Two angular contact bearings take the thrust of a slider's ball screw. Their outer rings, 15 across outside and about 9 inside, sit against a shoulder in a housing and stand 0.2 proud of the housing's seat. Design the piece that clamps them there.

The housing has two M3 threads, one each side of the screw's axis, 22 apart. A lock nut with a nose 8.4 across turns inside the clamped face. Its hexagon, 14.5 across, begins 3 mm behind that face, and nothing may touch it. Above and below, stay within 13.5 mm of the axis; sideways there is room to 16.

When the table runs into its stop, up to 800 N of thrust can try to push the rings out, and they must not move. We need 10,000 a year.

Clamping must exceed 800 N with margin. Two M3 screws at 0.6 N m give about 0.6/(0.2 × 0.003) = 1,000 N each, 2,000 in all.

The rings stand proud, so the plate bridges from the screws to their edge and bends. With the pressure on the ring's edge near each ear, the lever is 3.5 mm. The weakest section is across the bore, 13 mm of metal in all: 3,500/(13 × 2.5²/6) = 260 MPa. S355 steel bears that at 2.5 thick; at 2.0 it would reach 404 and yield. The 2.5 also leaves 0.5 to the hexagon.

The 13 mm bore clears the turning nose and still covers the outer ring by 1 mm all round. The rim is 26 across, with ears of 4.5 radius round the 3.4 mm holes. A flat plate with two ears is pierced and blanked, then tumbled and zinc plated.

CAD program (OpenSCAD, mm):

```openscad
// Bearing retainer.

$fn = 96;

CLEAR = 3.4;  // clearance hole for M3
RETAINER_D = 26;
RETAINER_BORE = 13;
RETAINER_T = 2.5;
RETAINER_PITCH = 22;
EAR_R = 4.5;

eps = 0.01;

ear = RETAINER_PITCH / 2;
rim = RETAINER_D / 2;

module retainer() {
    difference() {
        linear_extrude(RETAINER_T)
            hull() {
                circle(rim);
                for (x = [-ear, ear])
                    translate([x, 0]) circle(EAR_R);
            }
        translate([0, 0, -eps])
            cylinder(d = RETAINER_BORE, h = RETAINER_T + 2 * eps);
        for (x = [-ear, ear])
            translate([x, 0, -eps])
                cylinder(d = CLEAR, h = RETAINER_T + 2 * eps);
    }
}

retainer();
```
